- Neighbour below: a controller chip's flat metal lid, 25 mm square with 1 mm corner radii. Its top is 3.1 mm above the circuit board, which is the datum.
- Neighbour above: the flat underside of an aluminium heat sink, nominally at 3.5 mm and larger than the lid all round.
- Job: carry 9.5 W from lid to sink with no more than about 3 K of drop, and take up small errors in height and tilt between them.
- Four springs round the chip press the sink down on this part with 25 N in total. A fifth, 55 mm from the chip's middle, presses it on two support pads that keep it level.
- It works at about 100 °C for five years and is fitted to the sink before the sink goes on the board.
- Yearly need: 100,000.

The nominal gap is 0.4 mm, and it varies with the chip's height and the sink's tilt. Grease would conduct well in a thin film but has to be dispensed, and it can creep out of a gap this wide. I choose a soft silicone sheet with ceramic filler, tacky enough to stay on the sink during assembly.

It is 0.5 mm thick, so it is squeezed by 0.1 mm at the nominal gap and still touches when the gap opens slightly. The springs give 25 N over 24 x 24 mm, about 0.04 MPa, so the grade has to be soft.

At 3 W/mK the drop is 9.5 × 0.0004 / (3 × 0.000576) = 2.2 K through the sheet, which leaves about 0.8 K for the contact at its two faces.

The pad is 24 mm square, which leaves 0.5 mm to the lid's edge on each side for placing error. Squeezed to 0.4 mm it keeps its volume and spreads to about 26.8 mm square, so it bulges some 0.9 mm past the lid; that does no harm, as the silicone insulates and the sink covers it. It is die-cut, with 1 mm corners that don't lift easily from the liner.

CAD program (FreeCAD, mm):

```python
"""Thermal pad, drawn unsqueezed. z = 0 is its lower face, which rests on the lid, 3.1 mm above the board."""

import FreeCAD as App
import Part
from FreeCAD import Vector

PAD, PAD_T, PAD_R = 24, 0.5, 1
length = PAD
width = PAD
radius = PAD_R
thickness = PAD_T

pad = Part.makeBox(length, width, thickness, Vector(-length / 2, -width / 2, 0))
upright = [
    e for e in pad.Edges
    if abs(e.Vertexes[0].Z - e.Vertexes[1].Z) > thickness / 2
]
result = pad.makeFillet(radius, upright)

Part.show(result)
```
